A spray bar sits on the folded ledge of a brush head and has to stand slightly clear of it. This pad goes between the two.

Datum: middle of the ledge (x) and its front edge (y, to the rear).
- Gap between ledge and bar: 1.5 mm.
- Ledge: flat from y 3 to y 31.7. Openings for the nozzles begin at x ±107.
- Bar: 22 mm square, its long edges rounded 1 mm, 270 mm long, y 8 to 30, with two M4 threads in its underside at x ±20, y 25.5.
- Screws come up through the ledge.
- A hose on top of the bar may tug any way with 50 N, 56 mm above the pad.
- Water and detergent; 300 a year.

Rubber would let the bar rock, so the pad is a flat piece of 1.5 mm 304, the thickness of the gap. It is laser-cut, with two 4.5 mm holes for the bar's screws.

From y 3.5 to y 30 it supports the bar's whole depth and stays off the ledge's bend. Along the bar it is 60 mm long, which puts its ends 10 mm outside the screws. The worst tug is to the rear, when the bar tips over its rear edge. That edge is rounded, so the flat underside ends at y 29, 3.5 mm behind the screws: 50 × 56 / (2 × 3.5) = 400 N each, still a light load for M4.

The pad ends 77 mm short of the nozzle openings. Its corners have a 2 mm radius.

The part in FreeCAD (millimetres):

```python
"""Bar pad."""

import FreeCAD as App
import Part
from FreeCAD import Vector

FRONT_T = 1.5
MANIFOLD_SCREWS = [(-20, 25.5), (20, 25.5)]
PAD_HALF, PAD_Y = 30, (3.5, 30)
CLEAR = {3: 3.4, 4: 4.5, 5: 5.5, 6: 6.6, 8: 9}


def oblong(x0, x1, y0, y1, r, height):
    """A plate from z = 0 with its upright edges rounded."""
    plate = Part.makeBox(x1 - x0, y1 - y0, height, Vector(x0, y0, 0))
    upright = [e for e in plate.Edges if e.BoundBox.ZLength > height / 2]
    return plate.makeFillet(r, upright)


pad = oblong(-PAD_HALF, PAD_HALF, *PAD_Y, 2, FRONT_T)
for x, y in MANIFOLD_SCREWS:
    pad = pad.cut(Part.makeCylinder(CLEAR[4] / 2, FRONT_T + 2, Vector(x, y, -1)))

result = pad
Part.show(result)
```
